A small outrunner motor needs its fixed part: it carries the windings and both bearings, and bolts to a drone's arm. 30,000 a year. Heights are from the arm's pad, angles from +x.

- Pad: M3 screws from below, at radius 9.5 (45 and 225 degrees) and radius 8 (135 and 315 degrees). Their tips end 3.0 mm up. For air, the pad is cut through at 90 and 270 degrees and has pockets 2.5 mm deep at 0 and 180 degrees; all four run from radius 7 out to 18.6.
- Two bearings, 4 x 9 x 4 mm, at heights 0 to 4 and 13.5 to 17.5.
- Wound stator: bore 11 mm, from 5.3 to 17.3. Its coils hang down to 4.0.
- Rotor: 28 mm across, from 4.0 upward. Its shaft has a 5.4 mm shoulder above 17.9.
- Three leads leave toward -x in a flat sleeve, 6.6 x 2.6 mm, centred 1.9 up.
- Lift 7.1 N, torque up to 0.15 N m. The windings are cooled by air from outside.

Both bearings must share one axis, because the rotor runs close round the stator. So I turn the tube and both seats in one chucking, from aluminium 6061-T6, which also draws heat from the windings. Vents, notch and threads are milled afterwards.

The seats are 8.99 mm, for a light press. The bore between them narrows to 7.5 mm and gives each outer ring a shoulder. The tube is 10.96 mm outside, which leaves a thin film for the adhesive in the 11 mm stator. A 12.2 mm step sets the stator at 5.3 mm.

The flange is 3.5 mm thick: the screws end 0.5 mm below its top, and rotor and coils clear it by 0.5 mm. At 28 mm it is as wide as the rotor. Three 6 mm vents let air in to the coils, and a 7 mm notch on the fourth side passes the lead sleeve.

CAD program (build123d, mm):

```python
"""Motor base."""

import math
from build123d import *

MOTOR_HOLES = ((9.5, 45), (8, 135), (9.5, 225), (8, 315))       # radius, angle: the 16 x 19 mm M3 face of 22-size outrunners
MOTOR_D = 28
BASE_T, BASE_CHAMFER = 3.5, 1
BASE_VENTS, BASE_VENT_R, BASE_VENT_D, NOTCH_R, NOTCH_W = (-90, 0, 90), 9.5, 6, 10, 7
BEARING_D = 9
BEARING_W = 4
TUBE_D, TUBE_H, TUBE_BORE, TUBE_SHOULDER = 10.96, 17.5, 7.5, 12.2
STATOR_Z = 5.3
LEAD_IN = 0.3
BEARING_SEAT = BEARING_D - 0.01


def polar(radius, angle):
    return radius * math.cos(math.radians(angle)), radius * math.sin(math.radians(angle))


def rounded(corners, radii):
    """A polygon with a radius for all corners, or one for each."""
    radii = radii if isinstance(radii, (list, tuple)) else [radii] * len(corners)
    with BuildSketch(mode=Mode.PRIVATE) as sketch:
        with BuildLine():
            Polyline(*corners, close=True)
        make_face()
        for corner, radius in zip(corners, radii):
            if radius:
                fillet(sketch.vertices().sort_by_distance((*corner, 0))[0], radius)
    face = sketch.face()
    return face if face.normal_at().Z > 0 else -face


def revolved(profile):
    """A turned body about z from its (radius, height) corners."""
    with BuildPart(mode=Mode.PRIVATE) as part:
        with BuildSketch(Plane.XZ):
            add(rounded(profile, 0))
        revolve(axis=Axis.Z)
    return part.part


r, seat, lead = MOTOR_D / 2, BEARING_SEAT / 2, LEAD_IN
with BuildPart() as base:
    add(revolved([(seat + lead, 0), (r - BASE_CHAMFER, 0), (r, BASE_CHAMFER), (r, BASE_T), (TUBE_SHOULDER / 2, BASE_T), (TUBE_SHOULDER / 2, STATOR_Z), (TUBE_D / 2, STATOR_Z),
                  (TUBE_D / 2, TUBE_H - lead), (TUBE_D / 2 - lead, TUBE_H), (seat + lead, TUBE_H), (seat, TUBE_H - lead), (seat, TUBE_H - BEARING_W),
                  (TUBE_BORE / 2, TUBE_H - BEARING_W), (TUBE_BORE / 2, BEARING_W), (seat, BEARING_W), (seat, lead)]))
    with BuildSketch():
        with Locations(*[polar(BASE_VENT_R, angle) for angle in BASE_VENTS]):
            Circle(BASE_VENT_D / 2)
        SlotCenterPoint((-r, 0), (-NOTCH_R, 0), NOTCH_W)     # way out for the leads
        with Locations(*[polar(*hole) for hole in MOTOR_HOLES]):
            Circle(3 / 2)
    extrude(amount=BASE_T, mode=Mode.SUBTRACT)

result = base.part
```
